A chain drives the cutting rotor of a dredging robot through this short shaft, which must slide in from the chain's side so that the rotor can be taken out between fixed end plates. From the inner face of the chain case's cover, the sprocket's hub (32 mm bore, 10 mm keyway) fills 5 to 57 mm with the chain at 28; a 35 mm flange bearing fills 59 to 102, with its balls at about 77; the rotor's 35 mm socket runs from 104 to 155, with a 12 mm cross hole at 120. In a jam the chain pulls 7.4 kN and the torque is 450 N m, either way. Grease surrounds the sprocket, and sludge the socket. 60 a year.

Everything must pass in from one side, so the shaft has no collar: 32 mm for the sprocket, then 35 mm through bearing and socket. It is 147 mm long, turned from 42CrMo4 and zinc-plated.

The worst section is the inner end of the key seat, 25.5 mm from the chain. Counting only the 27 mm of round steel under the 5 mm deep seat, 7.4 kN bends it with about 98 MPa and 450 N m twists it with 116. Together that is some 225 MPa, which calls for the alloy steel. The seat is 10 mm wide and 45 long, and ends 3.5 mm short of the step.

The 35 mm length runs 0.03 mm under size, so it slides through the bearing by hand. A 12 mm cross hole takes a spring pin that drives the rotor and keeps the shaft in. Each side of the pin carries 450 / 0.035 = 12.9 kN. Both ends have 1 mm chamfers to lead in.

The model, in OpenSCAD:

```openscad
/*
Drive shaft.

z = 0 is its end at the chain, 5 mm from the inner face of the case's cover, and z runs toward the rotor.
The values named _X count from the robot's middle, where that face lies at -450.
*/

$fn = 96;

ORBIT_SHAFT = 32;
ORBIT_KEY = [10, 8];
JOURNAL = 35;
DRIVE_SHAFT_X = [-445, -298];
CROSS_PIN_X = -330;
CROSS_PIN_D = 12;

SHAFT_KEY_X = [-441.5, -396.5];
SHAFT_STEP_X = -393;

step = SHAFT_STEP_X - DRIVE_SHAFT_X[0];
end = DRIVE_SHAFT_X[1] - DRIVE_SHAFT_X[0];
r = JOURNAL / 2 - 0.015;
key_end_r = ORBIT_SHAFT / 2 - 0.01;
chamfer = 1;

// A round-ended key, or its seat, on the +x side of the shaft.
module key_shape(width, floor, top, z0, z1) {
    hull()
        for (z = [z0 + width / 2, z1 - width / 2])
            translate([floor, 0, z])
                rotate([0, 90, 0])
                    cylinder(d = width, h = top - floor);
}

difference() {
    rotate_extrude()
        polygon([
            [0, 0],
            [key_end_r - chamfer, 0],
            [key_end_r, chamfer],
            [key_end_r, step],
            [r, step],
            [r, end - chamfer],
            [r - chamfer, end],
            [0, end]
        ]);

    key_shape(ORBIT_KEY[0], ORBIT_SHAFT / 2 - 5, JOURNAL,
              SHAFT_KEY_X[0] - DRIVE_SHAFT_X[0],
              SHAFT_KEY_X[1] - DRIVE_SHAFT_X[0]);

    translate([0, 0, CROSS_PIN_X - DRIVE_SHAFT_X[0]])
        rotate([0, 90, 0])
            cylinder(d = CROSS_PIN_D, h = JOURNAL + 2, center = true);
}
```
